A UAV balances with a heavy camera on its nose, and ballast must make up for a lighter one: nearly 0.8 kg in four equal steps, each even about the fuselage axis. The ballast lies behind a flat plate round a motor tube, with rubber plugs that reach 42 mm from the axis, and it must pass a ring bored 120 mm. Four M4 screws on a 101 mm circle, at 45° to the upright, hold it, and leave 20 mm of length; two pieces make a step, so 1,600 are needed a year.

The room is a flat ring, and steel fills it with enough mass. I cut the weight from 5 mm mild steel on the laser and zinc it against rust.

It is a sector of 170° between radii of 42.5 and 59 mm. The inside clears the plugs by 0.5 mm, and the outside passes the 120 mm ring with 1 mm to spare. Two of them make almost a full ring, so each layer stays even about the axis. The 10° gaps keep their ends apart.

One weighs about 2,450 mm² × 5 mm × 7.85 g/cm³ = 96 g. A pair is 193 g, and four layers, 20 mm thick, make 0.77 kg. Two holes of 4.5 mm take the M4 screws, so layers can be added or left off. One layer alone needs a 5 mm spacer under each nut: with the 2.5 mm plate it is only 7.5 mm thick, and the screws, M4 x 30 to ISO 4762, may have no thread in the first 10 mm under the head.

CAD program (build123d, mm):

```python
"""Trim weight. The airframe balances with its rated 2.5 kg on the nose; a lighter turret is made up with these. Each pair moves the balance 3.5 forward."""

from math import radians, tan
from build123d import *

ADD, CUT, KEEP = Mode.ADD, Mode.SUBTRACT, Mode.INTERSECT
WEIGHT_R = (42.5, 59)
WEIGHT_ANGLE = 85
WEIGHT_T = 5
WEIGHT_PCD = 101


def bolt_circle(d, count, start=45, z=0):
    return [Rot(0, 0, start + 360 * k / count) * Pos(d / 2, 0, z) for k in range(count)]


def pegs(places, d, low, high, mode=ADD):
    with Locations(*[at * Pos(0, 0, (low + high) / 2) for at in places]):
        Cylinder(d / 2, high - low, mode=mode)


def holes(places, d, depth, over=1):
    pegs(places, d, -depth, over, CUT)


def outline(*points):
    if sum(a[0] * b[1] - a[1] * b[0] for a, b in zip(points, points[1:] + points[:1])) < 0:
        points = points[::-1]
    return Face(Wire.make_polygon(points))


def sector(inner, outer, angle):
    with BuildSketch() as view:
        Circle(outer)
        Circle(inner, mode=CUT)
        add(outline((0, 0), *[(100, way * 100 * tan(radians(angle))) for way in (-1, 1)]), mode=KEEP)
    return view.sketch


with BuildPart() as weight:
    extrude(sector(*WEIGHT_R, WEIGHT_ANGLE), WEIGHT_T)
    holes(bolt_circle(WEIGHT_PCD, 4, z=WEIGHT_T), 4.5, WEIGHT_T + 1)

result = weight.part
```
